A racing quadcopter needs 6,000 of these motor supports a year, each carrying one motor that lifts 12 N. Measured from the inner of two M3 clamping screws, the outer screw is at 18 mm and the motor axis at 88.5 mm on the same line; the support lies on a flat floor that ends about 23 mm out, and a metal upright 5 mm thick, made to suit its thickness, stands on its top face at the inner screw. The motor, about 28 mm across, is held from below by four M3 screws at 45° to that line, on circles of 16 to 19 mm, and its shaft end needs a 6 mm hole; the part works outdoors, next to radio aerials, and meets the ground first in a crash.

The worst section is at the outer screw, where 12 N × 70.5 mm gives 846 N·mm. I make the shank 9 mm wide and 6 mm thick. Less the 3.2 mm hole, that leaves about 25 MPa.

Phenolic laminate does not shadow the aerials, and it routes cleanly from 6 mm sheet with the fibres along the arm. Its price is stiffness: at 8 GPa the bending beyond the outer screw alone lifts the motor about 1.1 mm at full thrust, which needs a flight test.

The pad widens around four radial slots, 3.2 mm wide with 1.5 mm of travel, so both motor patterns fit. Two prongs reach 18 mm from the motor axis, past the 14 mm radius of the can, so the ground tends to meet laminate before motor. Between them the pad is cut back to save weight at the tip. The root is rounded. Both faces get a 0.5 mm bevel, so the piece is turned over once.

The model, in CadQuery:

```python
"""Arm. Origin on the root screw, the motor toward +X."""

import math
import cadquery as cq

MOTOR_PATTERN = (16, 19)  # 22xx and 23xx motors, 16 x 16 and 16 x 19 for M3
M3_CLEAR = 3.2
ARM_T = 6
BEVEL = 0.5
ARM_L = 88.5  # root screw to motor axis
ARM_SCREW_AT = 18  # root screw to outer screw
ARM_W, ROOT_W, ROOT_R, TAPER_R = 9, 8.4, 4, 200
PAD = [(-15, ARM_W / 2, 16), (-6, 12, 2.8), (1, 7.6, 7), (11.8, 14.3, 2.8), (15.3, 10.2, 2.8)]
FORK = (8, 0, 3)
SHAFT_RELIEF_D = 6


def rounded(corners):
    """A closed outline from corners (x, y, radius)."""
    points = [cq.Vector(x, y) for x, y, _ in corners]
    outline = cq.Workplane("XY")
    for k, (_, _, r) in enumerate(corners):
        here = points[k]
        back = (points[k - 1] - here).normalized()
        on = (points[(k + 1) % len(points)] - here).normalized()
        half = back.getAngle(on) / 2
        start = here + back * (r / math.tan(half))
        middle = here + (back + on).normalized() * (r * (1 / math.sin(half) - 1))
        end = here + on * (r / math.tan(half))
        outline = outline.lineTo(start.x, start.y) if k else outline.moveTo(start.x, start.y)
        outline = outline.threePointArc((middle.x, middle.y), (end.x, end.y))
    return outline.close()


side = [(-ROOT_W / 2, ROOT_W / 2, ROOT_R), (ARM_SCREW_AT, ARM_W / 2, TAPER_R), *[(ARM_L + x, y, r) for x, y, r in PAD]]
near, far = (size / 2 for size in MOTOR_PATTERN)

arm = (
    rounded([*side, (ARM_L + FORK[0], *FORK[1:]), *[(x, -y, r) for x, y, r in reversed(side)]])
    .extrude(ARM_T)
    .faces("<Z or >Z")
    .edges()
    .chamfer(BEVEL)
)
screws = (
    cq.Workplane("XY")
    .pushPoints([(0, 0), (ARM_SCREW_AT, 0)])
    .circle(M3_CLEAR / 2)
    .extrude(ARM_T)
)
motor = (
    cq.Workplane("XY", origin=(ARM_L, 0, 0))
    .circle(SHAFT_RELIEF_D / 2)
    .polarArray((near + far) / 2, 45, 360, 4)
    .slot2D(far - near + M3_CLEAR, M3_CLEAR)
    .extrude(ARM_T)
)

result = arm.cut(screws).cut(motor)
```
